A motor's plug header sits on a thin board that sticks out of the rear cap, and it needs a housing that also backs the board when someone pulls the lead rearward with 20 N. Heights start at the floor of a notch in the cap and run toward the board. That floor is 9.2 mm wide, begins 6.7 mm from the motor's axis and is 1.1 mm thick; it has two 1.4 mm holes 7.9 mm out and 5 mm apart, countersunk to 2.4 mm on the rear, where an encoder seats flat. The cap's side is 10 mm from the axis at a height of 6.9 mm, and its draft of 1° brings it in to 9.88 mm at the floor. The board lies at 2.2 to 3.0 mm and ends 13.2 mm out. On it stands the header, 10.5 × 3.7 mm, with its mouth 14.5 mm out. Nothing may pass 15 mm. The motor runs near 90 °C, and 20,000 are needed a year.

Glass-filled PBT stays stiff at 90 °C, and a moulding forms hood, ribs and pegs in one shot.

The hood is 13.2 mm wide with walls of about 1 mm, and ends level with the header's mouth. Its outer wall rises to 2.6 mm, enough to cover part of the board's end, and is open above that for the plug. Two ribs, 0.8 mm thick and 3 mm between centres, rise 2.2 mm to the board's rear face. A rearward pull then presses the board on the ribs and relieves its own fixings.

A tongue, 8.8 mm wide and 1.2 mm thick, reaches into the notch. Its two 1.2 mm pegs go through the cap's floor and are melted into the countersinks, so the encoder's seat stays flat and no screws are needed. The hood's side toward the cap follows the casting's draft with 0.05 mm of play.

CAD program (CadQuery, mm):

```python
"""Header holder."""

from math import radians, tan
import cadquery as cq

FRAME = 20
BODY_L = 42
SHEET = 0.36
STATOR_SHEETS = 80
STACK_L = STATOR_SHEETS * SHEET
FRONT_L = 5.2
REAR_L = BODY_L - FRONT_L - STACK_L
DRAFT_OUT = 1
TONGUE_NOTCH_W = 9.2
NOTCH_END = 6.7
TONGUE_DEEP = 6.9
HEADER_PROUD = 4.5
ZH_MOUTH = FRAME / 2 + HEADER_PROUD
WINDING_BOARD_AT, WINDING_BOARD_T = 3.9, 0.8  # behind the stack
HOLDER_W, HOLDER_WALL, HOLDER_R, HOLDER_BLEND, HOLDER_SILL = 13.2, 1, 0.9, 0.35, 4.3
TONGUE_T, RIB_T, RIB_PITCH, HOLDER_PLAY = 1.2, 0.8, 3, 0.05
HOLDER_PEG_AT, HOLDER_PEG_D, HOLDER_PEG_HOLE = (-7.9, 2.5), 1.2, 1.4
HOLDER_HEAD_D, HOLDER_SINK_D = 2.3, 2.4  # heat-staked in countersinks, under the encoder's seat
HOLDER_PEG_L = REAR_L - TONGUE_DEEP - (HOLDER_SINK_D - HOLDER_PEG_HOLE) / 2


def both_sides(x, y):
    return [(x, y), (x, -y)]


def slope(height, draft):
    return height * tan(radians(draft))


def holder_hollow():
    """What the hood leaves open for the board and the header."""
    sill = TONGUE_DEEP - HOLDER_SILL
    hollow = cq.Workplane("XY")
    for floor, start in ((0, HOLDER_WALL - ZH_MOUTH + slope(REAR_L, DRAFT_OUT)), (sill, -ZH_MOUTH - 1)):
        width = HOLDER_W - 2 * HOLDER_WALL - 2 * slope(TONGUE_DEEP - floor, DRAFT_OUT)
        hollow = hollow.add(
            cq.Workplane("XY", origin=(start + ZH_MOUTH / 2, 0, floor))
            .rect(ZH_MOUTH, width)
            .extrude(TONGUE_DEEP - floor, taper=-DRAFT_OUT)
        )
    return hollow.combine()


def holder_hood():
    """The hood's outside; its inner side follows the draft of the rear cap."""
    top, back = TONGUE_DEEP - HOLDER_PLAY, REAR_L - TONGUE_DEEP
    length, narrowing = HEADER_PROUD + 1, 2 * slope(top + back, DRAFT_OUT)
    hood = (
        cq.Workplane("XY", origin=(-ZH_MOUTH + length / 2, 0, top))
        .rect(length, HOLDER_W)
        .workplane(offset=-top - back)
        .rect(length - narrowing, HOLDER_W - narrowing)
        .loft()
    )
    hood = hood.faces("<Z").edges("<Y or >Y").fillet(HOLDER_R)
    hood = hood.faces("<X").edges("not >Z").fillet(HOLDER_BLEND)
    inner_side = cq.Plane((-FRAME / 2 - HOLDER_PLAY, 0, TONGUE_DEEP), (0, 1, 0), (1, 0, slope(1, DRAFT_OUT)))
    return hood.cut(cq.Workplane(inner_side).rect(2 * HOLDER_W, 4 * REAR_L).extrude(FRAME))


def pegged_holder(peg_l):
    """A hood behind the winding header; z = 0 lies on the floor of the rear cap's notch, and +z points to the stack."""
    wall = HOLDER_WALL / 2 - ZH_MOUTH
    # two ribs lie on the board, and take a pull on the leads toward the encoder off its pegs
    rib_l = HEADER_PROUD - HOLDER_WALL
    ribs = (
        cq.Workplane("XY")
        .pushPoints(both_sides(wall + rib_l / 2, RIB_PITCH / 2))
        .rect(rib_l, RIB_T)
        .extrude(TONGUE_DEEP - WINDING_BOARD_AT - WINDING_BOARD_T)
    )
    # the tongue, pegged in the cap's notch
    tongue = cq.Workplane("XY", origin=(-FRAME / 2 - HOLDER_WALL, 0, 0)).box(
        FRAME / 2 + HOLDER_WALL - NOTCH_END - 0.3, TONGUE_NOTCH_W - 0.4, TONGUE_T, centered=(False, True, False)
    )
    pegs = (
        cq.Workplane("XY", origin=(0, 0, -peg_l))
        .pushPoints(both_sides(*HOLDER_PEG_AT))
        .circle(HOLDER_PEG_D / 2)
        .extrude(peg_l)
    )
    return holder_hood().cut(holder_hollow()).union(ribs).union(tongue).union(pegs)


head_l = (HOLDER_HEAD_D - HOLDER_PEG_HOLE) / 2
head = cq.Solid.makeCone(HOLDER_HEAD_D / 2, HOLDER_PEG_HOLE / 2, head_l, cq.Vector(0, 0, -HOLDER_PEG_L - head_l))
heads = cq.Workplane("XY").pushPoints(both_sides(*HOLDER_PEG_AT)).eachpoint(lambda loc: head.moved(loc))

result = pegged_holder(HOLDER_PEG_L).union(heads)
```
